Ahead of the moving head, the top of a prosthetic knee's frame is open and needs a cover that keeps out drips and fingers, yet comes off for service without tools. Taking the knee axis as datum, the frame's rim is level at 19.6 mm up; its outside lies about 43 mm ahead and 33 mm to each side, and it is about 3 mm thick. The head's dome is a ball of 25 mm radius, centred 5 mm up and 0.6 mm behind. Its stop lug, 45 mm wide, sweeps a 25 mm radius about the axis as the knee bends. Two silicone sleeves, 2 mm in bore and 5 mm long, have their tops 6.5 mm up, 30.2 mm ahead and 9 mm to each side, with 3.3 mm holes under them. Only hands load the cover. Yearly need: 1,500.

Hands and knocks are the only loads, so a 1.5 mm shell moulded in PC-ABS is stiff enough, and a mould forms its curved crown and its pegs together. The barbs are undercut, so the mould needs slides that close round the pegs' necks.

Two pegs reach down to the silicone sleeves. Each has a 2.4 mm neck that grips the 2 mm bore and a 3 mm barb that catches below it. The silicone gives way, so the cover can be pulled off again and doesn't rattle.

The pegs stand close together at the front, and would leave the sides free to shift. Four ribs therefore reach 3 mm down inside the rim, two in front and one at each side, with 0.15 mm of play.

The rear is cut out to leave about 1.5 mm or more round the dome, 0.7 mm beside the lug and 0.4 mm ahead of its sweep. This leaves two horns beside the head that end 6.5 mm ahead of the axis. The crown's edge is rounded by 6 mm.

The part in FreeCAD (millimetres):

```python
"""Top cover."""

import math
import FreeCAD as App
import Part
from FreeCAD import Vector

PYRAMID_LEAN = 7
FRAME_ROWS = [(-216.5, -18.2, 22.2, 20.2, 2), (-204, -19.8, 22.8, 20.9, 2), (-190, -23.2, 23.9, 22.6, 2),
              (-174, -28.8, 26.2, 25.4, 2.1), (-158, -36, 28.7, 27.9, 2.2), (-142, -42.6, 30.6, 29.6, 2.3),
              (-125, -47.3, 31.9, 30.6, 2.35), (-107, -49.9, 32.7, 31.2, 2.4), (-88, -52, 34, 31.5, 2.4),
              (-68, -54.5, 36.6, 31.8, 2.4), (-48, -57.5, 40.5, 32.1, 2.4), (-28, -60, 44.4, 32.4, 2.45),
              (-11, -61, 46.8, 32.7, 2.5), (2, -61, 47.2, 32.9, 2.6), (13, -60, 45.7, 33.1, 2.7), (24, -58, 41.8, 33.3, 2.9)]
FRAME_SECTIONS = 22
FRAME_WALLS = [(-216.5, 3, 3), (-205, 3, 3), (-190, 2.1, 2.1), (-165, 1.6, 1.6), (-135, 1.5, 1.5), (-107, 1.5, 1.6), (-88, 1.5, 1.8), (-70, 1.5, 1.8),
               (-48, 1.5, 1.5), (0, 1.5, 1.5), (13, 1.8, 1.8), (24, 4.3, 4.3)]
FRAME_TOP = 19.6
HEAD_HALF = 22.5
DOME_R = 25
DOME_RISE = 5
STOP_LUG_R = 25
FINGER_TOP = 6.5
TOP_COVER_PLAN = (-45.6, 41.3, 32.8, 2.3)               # rear, front, half width, fullness
TOP_COVER_CROWN = [(-50, -5), (6, 20.6), (45, 27)]
TOP_COVER_EDGE, TOP_COVER_WALL, TOP_COVER_REAR, HEAD_GAP = 6, 1.5, 6.5, 0.7
PEG_D, PEG_TIP, PEG_AT = 3.4, 2.4, (30.2, 9)
PEG_BARB = 3
PEG_BARB_L = 1.8
LIP_T, LIP_W, LIP_DEEP, LIP_PLAY, LIP_FRONT_Y, LIP_SIDE_X = 1, 4, 3, 0.15, 6, 17      # four ribs stand inside the frame's rim
GROMMET_BORE = 2
GROMMET_L = 5
SIDES = (-1, 1)


def polar(radius, angle, centre=(0, 0)):
    return (centre[0] + radius * math.cos(math.radians(angle)), centre[1] + radius * math.sin(math.radians(angle)))


def in_side_view(point, y=0):
    return Vector(point[0], y, point[1])


FORWARD = Vector(1, 0, 0)
PYRAMID_AXIS = in_side_view(polar(1, 90 + PYRAMID_LEAN))


def turned(*points):
    """Revolves a half section of (radius, z) about z."""
    section = Part.Face(Part.makePolygon([in_side_view(p) for p in (*points, points[0])]))
    return section.revolve(Vector(0, 0, 0), Vector(0, 0, 1), 360)


def smooth(rows, count):
    """Rows at even steps, on curves that pass through the given ones and never overshoot them."""
    steps = [b[0] - a[0] for a, b in zip(rows, rows[1:])]
    rates = [[(v - u) / h for u, v in zip(a, b)] for a, b, h in zip(rows, rows[1:], steps)]
    slopes = [rates[0], *([2 * p * q / (p + q) if p * q > 0 else 0 for p, q in zip(a, b)] for a, b in zip(rates, rates[1:])), rates[-1]]
    out = []
    for i in range(count):
        z = rows[0][0] + i * sum(steps) / (count - 1)
        k = max(j for j in range(len(steps)) if rows[j][0] <= z + 1e-9)
        t, h = (z - rows[k][0]) / steps[k], steps[k]
        out.append([(1 + 2 * t) * (1 - t) ** 2 * a + t * (1 - t) ** 2 * h * p + t * t * (3 - 2 * t) * b + t * t * (t - 1) * h * q
                    for a, b, p, q in zip(rows[k], rows[k + 1], slopes[k], slopes[k + 1])])
    return out


def oval(z, rear, front, half, fullness, points=24):
    """A level section: fullness 2 is an ellipse, more is squarer."""
    through = []
    for k in range(points):
        c, s = polar(1, 180 - 360 * k / points)
        r = (abs(c) ** fullness + abs(s) ** fullness) ** (-1 / fullness)
        through.append(Vector((front + rear) / 2 + (front - rear) / 2 * r * c, half * r * s, z))
    curve = Part.BSplineCurve()
    curve.interpolate(Points=through, PeriodicFlag=True, Parameters=[float(k) for k in range(points + 1)])
    return Part.Wire([curve.toShape()])


SKIN_ROWS = smooth(FRAME_ROWS, FRAME_SECTIONS)
FLOOR_ROW = 2


def room_rows():
    """Sections of the frame's hollow."""
    rows = []
    for k, ((z, rear, front, half, fullness), (_, ends, sides)) in enumerate(zip(SKIN_ROWS, smooth(FRAME_WALLS, FRAME_SECTIONS))):
        low, high = SKIN_ROWS[max(k - 1, 0)], SKIN_ROWS[min(k + 1, len(SKIN_ROWS) - 1)]
        inset = [wall * math.hypot(1, (high[i] - low[i]) / (high[0] - low[0])) for i, wall in ((1, ends), (2, ends), (3, sides))]
        rows.append((z, rear + inset[0], front - inset[1], half - inset[2], fullness))
    return rows


def frame_room():
    return Part.makeLoft([oval(*row) for row in room_rows()[FLOOR_ROW:]], True, False, False, 8)


def top_cover_body(inset):
    rear, front, half, fullness = TOP_COVER_PLAN
    crown = [in_side_view((x, z - inset), -2 * half) for x, z in TOP_COVER_CROWN]
    body = Part.Face(oval(-DOME_R, rear + inset, front - inset, half - inset, fullness)).extrude(Vector(0, 0, 3 * DOME_R))
    above = Part.makePolygon([crown[-1], Vector(crown[-1].x, -2 * half, 3 * DOME_R), Vector(crown[0].x, -2 * half, 3 * DOME_R), crown[0]])
    section = Part.Face(Part.Wire([Part.Arc(*crown).toShape(), *above.Edges]))
    body = body.cut(section.extrude(Vector(0, 4 * half, 0)))
    top = [f for f in body.Faces if isinstance(f.Surface, Part.Cylinder)][0]
    return body.makeFillet(TOP_COVER_EDGE - inset, top.Edges)


def top_cover_notch():
    """Room for the head's dome and stop lug, and all that lies behind the cover's two horns."""
    dome = PYRAMID_AXIS * DOME_RISE
    radius = math.sqrt(DOME_R ** 2 - (FRAME_TOP - dome.z) ** 2) + HEAD_GAP
    lug = math.sqrt(STOP_LUG_R ** 2 - (FRAME_TOP + TOP_COVER_WALL) ** 2) + HEAD_GAP
    half = HEAD_HALF + HEAD_GAP
    y = math.sqrt(radius ** 2 - (lug - dome.x) ** 2)        # where the dome's circle meets the lug's front
    rear = TOP_COVER_REAR - 3 * DOME_R
    arc = Part.Arc(Vector(lug, -y, FRAME_TOP), Vector(dome.x + radius, 0, FRAME_TOP), Vector(lug, y, FRAME_TOP))
    outline = Part.makePolygon([Vector(px, py, FRAME_TOP) for px, py in (
        (lug, y), (lug, half), (TOP_COVER_REAR, half), (TOP_COVER_REAR, 2 * DOME_R), (rear, 2 * DOME_R),
        (rear, -2 * DOME_R), (TOP_COVER_REAR, -2 * DOME_R), (TOP_COVER_REAR, -half), (lug, -half), (lug, -y))])
    return Part.Face(Part.Wire([arc.toShape(), *outline.Edges])).extrude(Vector(0, 0, DOME_R))


def top_cover_peg():
    neck, barb = PEG_TIP / 2, PEG_BARB / 2
    return turned((0, FRAME_TOP + TOP_COVER_EDGE - 0.8 - FINGER_TOP), (PEG_D / 2, FRAME_TOP + TOP_COVER_EDGE - 0.8 - FINGER_TOP), (barb + 0.05, 0), (neck, 0),
                  (neck, -GROMMET_L), (barb, neck - barb - GROMMET_L), (GROMMET_BORE / 2 - 0.2, -GROMMET_L - PEG_BARB_L), (0, -GROMMET_L - PEG_BARB_L))


def tapered_rib(x, y, length, width):
    """A rib that widens upwards by 0.7 degrees on each side."""
    height = 2 * TOP_COVER_EDGE
    wires = []
    for rise in (0, height):
        grow = rise * math.tan(math.radians(0.7))
        a, b, z = length / 2 + grow, width / 2 + grow, FRAME_TOP - LIP_DEEP + rise
        wires.append(Part.makePolygon([Vector(x + i * a, y + j * b, z) for i, j in ((-1, -1), (1, -1), (1, 1), (-1, 1), (-1, -1))]))
    return Part.makeLoft(wires, True, True)


def top_cover_lips():
    """Ribs that reach down inside the frame's rim, two in front and one at each side."""
    room = frame_room()

    def to_rim(x, y, way):
        start = Vector(x, y, FRAME_TOP)
        return max(v.Point.dot(way) for v in Part.makeLine(start, start + way * 100).common(room).Vertexes)

    nose = to_rim(0, LIP_FRONT_Y + LIP_T / 2, FORWARD) - LIP_PLAY
    flank = to_rim(LIP_SIDE_X + LIP_T / 2, 0, Vector(0, 1, 0)) - LIP_PLAY
    body = top_cover_body(TOP_COVER_WALL / 3)
    lips = []
    for side in SIDES:
        lips.append(tapered_rib(nose - LIP_W / 2, side * LIP_FRONT_Y, LIP_W - 0.1, LIP_T - 0.1).common(body))
        lips.append(tapered_rib(LIP_SIDE_X, side * (flank - LIP_W / 2), LIP_T - 0.1, LIP_W - 0.1).common(body))
    return lips


cover = top_cover_body(0).cut(top_cover_body(TOP_COVER_WALL))
cover = cover.common(Part.makeBox(200, 200, 100, Vector(-100, -100, FRAME_TOP)))
cover = cover.cut(top_cover_notch())
pegs = [top_cover_peg().translated(Vector(PEG_AT[0], side * PEG_AT[1], FINGER_TOP)) for side in SIDES]
cover = cover.multiFuse(top_cover_lips() + pegs).removeSplitter()

result = cover
Part.show(result)
```
